The body of a robot's spring balancer has to join two round steel end caps whose shoulders stand 646 mm apart. Each cap has a spigot 204.4 mm across that reaches 6 mm inside, and stays on for good. Two springs work within, the larger 200 mm outside, and a piston of 194 mm travels 284 mm without touching the wall. The spring force pulls the caps apart, 15.3 kN at most, in every long swing. Forklifts and sacks may knock it. The firm builds 800 a year.

The spring sets the bore and handling sets the wall. Tube of 215.9 × 4.76 mm in S355 has a bore of 206.4 mm. That leaves 3.2 mm round the spring and 6.2 mm round the piston, so the inside needs no machining.

The pull gives 15,300 / 3,157 mm² = 4.8 MPa. A far thinner wall would carry that, but it would dent onto the spring and be harder to weld all round.

It is sawn to 646 mm. Both ends are bevelled 0.5 mm inside and out: the inner bevel leads the caps' spigots in, and the outer one forms the weld groove with the caps' own chamfers. It is painted after welding.

The model, in CadQuery:

```python
"""Balancer tube. Its bevelled ends and the caps' chamfers make the grooves for the welds."""

import cadquery as cq

TUBE_D = 215.9
TUBE_TOP = 55
TUBE_END = 725
TUBE_WALL, TUBE_CAP, TUBE_BEVEL = 4.76, 12, 0.5

BALANCER_TUBE = TUBE_END - TUBE_TOP - 2 * TUBE_CAP

result = (
    cq.Workplane("XY")
    .circle(TUBE_D / 2)
    .circle(TUBE_D / 2 - TUBE_WALL)
    .extrude(BALANCER_TUBE)
    .edges("%CIRCLE")
    .chamfer(TUBE_BEVEL)
)
```
